Two rollers pull the film through a coating machine. One has a motor, and a pair of identical gears makes the other turn at the same speed in the opposite direction. Design that gear.

- The rollers' axes are 168 mm apart.
- Along the shaft, the gear fits between a bearing's inner ring, 40 across, and a lock nut 24 mm further on. A fixed housing, 80 across, ends level with the bearing.
- The shaft is 30 in diameter. Its key is 8 wide, stands out to 18 from the axis, and lies 3 to 19 from the bearing.
- Speed: 8 rpm. The film needs about 5 N m, but if a roller jams the motor can put 90 N m through the pair.
- A motor bracket stands 117 to each side of one shaft's axis.
- The gears are greased at service and run in a laboratory.
- 12 gears a year.

Equal speeds at 168 mm between axes fix the pitch diameter at 168. I divided it into 56 teeth of module 3, which makes the gear 174 across, inside the bracket's walls.

The teeth are 20 wide. In a jam, 90 N m at a radius of 84 mm is 1070 N on one tooth. With a form factor of 0.41 the root sees 1070 / (20 x 3 x 0.41) = 44 N/mm², so plain C45 needs no hardening for strength.

The other 4 mm of length is a hub 40 across. It presses on the bearing's inner ring alone and holds the toothed disc clear of the fixed housing.

The 30 mm bore has a keyway 8 wide, cut to 18.3 from the axis, which leaves 0.3 over the key. Each tooth is 0.15 thinner than half the pitch, so the pair has 0.3 of play and cannot bind.

The blank is turned and broached, then hobbed on its bore, so the teeth run true to the shaft.

CAD program (CadQuery, mm):

```python
"""Roller gear."""

import math
import cadquery as cq

GEAR_MODULE = 3
GEAR_TEETH = 56
GEAR_W = 20
BACKLASH = 0.15
GEAR_CENTRES = GEAR_MODULE * GEAR_TEETH
JOURNAL = 30
KEY_W = 8
KEY_TOP = 18.3
GEAR_HUB = 4

pitch, pressure = GEAR_CENTRES / 2, math.radians(20)


def flank(radius, tooth, side):
    roll = math.acos(pitch * math.cos(pressure) / radius)
    half = (math.pi * GEAR_MODULE / 2 - BACKLASH) / (2 * pitch) + math.tan(pressure) - pressure - math.tan(roll) + roll
    angle = 2 * math.pi * tooth / GEAR_TEETH + side * half
    return radius * math.cos(angle), radius * math.sin(angle)


radii = [pitch + k * GEAR_MODULE for k in (-1.25, -0.7, 0, 0.5, 1)]

teeth = cq.Workplane("XZ", origin=(0, GEAR_HUB, 0)).moveTo(*flank(radii[0], -1, 1))
for tooth in range(GEAR_TEETH):
    rising = [flank(radius, tooth, -1) for radius in radii]
    falling = [flank(radius, tooth, 1) for radius in reversed(radii)]
    teeth = (
        teeth.lineTo(*rising[0])
        .spline(rising[1:], includeCurrent=True)
        .lineTo(*falling[0])
        .spline(falling[1:], includeCurrent=True)
    )
gear = teeth.close().extrude(-GEAR_W)

hub = cq.Workplane("XZ").circle(40 / 2).extrude(-GEAR_HUB)
bore = cq.Workplane("XZ").circle(JOURNAL / 2).extrude(-(GEAR_HUB + GEAR_W))
keyway = cq.Workplane("XY").box(KEY_W, GEAR_HUB + GEAR_W, KEY_TOP, centered=(True, False, False))

result = gear.union(hub).cut(bore).cut(keyway)  # keyed hub 30
```
